Between a drone's hub and its camera mount stand six packs of rubber O-rings. Each pack needs a holder below and an identical one above, turned over about x.

The two plates are 21.5 mm apart. Zero is the pack's centre on the lower plate, with x pointing out from the hub. Five rings, 12 mm bore and 3 mm cord, stand upright on a common axis along x, 5 mm apart, at half height. The lower plate has 3.4 mm holes at (17, 5.5) and (−17, −5.5), the upper one with y reversed, for fixing from behind.

A full climb presses each pack with about 40 N. On the ground the plates pull apart with up to 10 N a pack, and the rings must stay in. The rings need at least 3 mm of squeeze before anything hard meets. The depot changes them from the +x side after lifting the mount. Outdoors. 2,400 a year.

At 2,400 a year a mould pays, so the holder is one piece in glass-filled nylon.

The rings stand in a cradle of 9.05 mm radius, which spreads the 40 N. Six fins 1.8 mm thick part them and leave 3.2 mm for each 3 mm cord. The fins end at 8.9 mm, so two facing holders leave 21.5 − 17.8 = 3.7 mm of squeeze. They thin by 0.2 mm toward the tip to leave the mould.

Against the pull, a 2.5 mm shoulder screw runs through the rings at z = 6, resting on the inside of each. It slips through five fins and threads M2 into the sixth, which is 2.6 mm thicker for that. Its head faces +x. The hole lies across the mould's draw, so it is drilled afterwards and the mould needs no slide.

Two bosses 7.5 mm high, on opposite corners, take tapping screws from behind the plate.

The part in FreeCAD (millimetres):

```python
"""Isolator comb. The rings stand in its cradle between the fins. A pin through the fins keeps them, and is unscrewed from outside to change them."""

import FreeCAD as App
import Part
from FreeCAD import Vector

M2 = 2
PILOT = 2.3  # for 2.9 tapping screws
CARTRIDGE_H = 21.5
RING_BORE, RING_CORD, RINGS, RING_PITCH = 12, 3, 5, 5
COMB_L, COMB_BASE, COMB_W, COMB_FIN, COMB_TOP, COMB_CRADLE = 40, 17.5, 15, 1.8, 8.9, 4.4
COMB_PIN = (2.5, RINGS * RING_PITCH, 4)  # a shoulder screw: diameter, shoulder, thread
COMB_HOLE, COMB_LUG = COMB_PIN[0] + 0.1, 2.6  # it slips through five fins, and screws into the sixth, which is so much thicker
COMB_SEAT = (COMB_FIN - 0.1 - COMB_PIN[1]) / 2
COMB_FLOOR = (CARTRIDGE_H - RING_BORE) / 2 - RING_CORD
COMB_PIN_Z = COMB_FLOOR + RING_CORD + COMB_PIN[0] / 2
COMB_SCREWS, COMB_BOSS = [(17, 5.5), (-17, -5.5)], (5.8, 7.5)


def holes(piece, points, d, depth, down=Vector(0, 0, -1)):
    """Holes from a plane down into the piece."""
    return piece.cut([Part.makeCylinder(d / 2, depth, p, down) for p in points])


def rectangle(x, z, length, width):
    a, b = length / 2, width / 2
    corners = [(x - a, -b), (x + a, -b), (x + a, b), (x - a, b), (x - a, -b)]
    return Part.makePolygon([Vector(px, py, z) for px, py in corners])


def isolator_comb_blank():
    cradle = Part.makeLoft([
        rectangle(0, z, RINGS * RING_PITCH - less, COMB_W - 0.4 - less)
        for z, less in ((COMB_FLOOR, 0), (COMB_CRADLE, 0.2))  # the cradle that the rings stand in
    ], True)
    cradle = cradle.cut(Part.makeCylinder(
        RING_BORE / 2 + RING_CORD + 0.05, COMB_L, Vector(-COMB_L / 2, 0, CARTRIDGE_H / 2), Vector(1, 0, 0)))

    base = Part.makeBox(COMB_L + 1, COMB_BASE, COMB_FLOOR, Vector(-(COMB_L + 1) / 2, -COMB_BASE / 2, 0))
    base = base.makeFillet(2, [e for e in base.Edges if e.BoundBox.ZLength > COMB_FLOOR / 2])

    fins = []
    for k in range(RINGS + 1):
        more = COMB_LUG * (k == 0)
        x = (k - RINGS / 2) * RING_PITCH - more / 2
        fins.append(Part.makeLoft([
            rectangle(x, z, thick + more, wide)
            for z, thick, wide in ((COMB_FLOOR, COMB_FIN, COMB_W - 1), (COMB_TOP, COMB_FIN - 0.2, 5.5))
        ], True))

    bosses = [
        Part.makeCone(COMB_BOSS[0] / 2, COMB_BOSS[0] / 2 - 0.1, COMB_BOSS[1] - COMB_FLOOR, Vector(x, y, COMB_FLOOR))
        for x, y in COMB_SCREWS
    ]
    comb = base.multiFuse([cradle] + fins + bosses).removeSplitter()
    return holes(comb, [Vector(x, y, COMB_BOSS[1]) for x, y in COMB_SCREWS], PILOT, COMB_BOSS[1])


comb = isolator_comb_blank()
comb = holes(comb, [Vector(COMB_SEAT + COMB_PIN[1] + 1, 0, COMB_PIN_Z)], COMB_HOLE, COMB_PIN[1] + 1, Vector(-1, 0, 0))
comb = holes(comb, [Vector(COMB_SEAT, 0, COMB_PIN_Z)], M2, COMB_FIN + COMB_LUG, Vector(-1, 0, 0))

result = comb.removeSplitter()
Part.show(result)
```
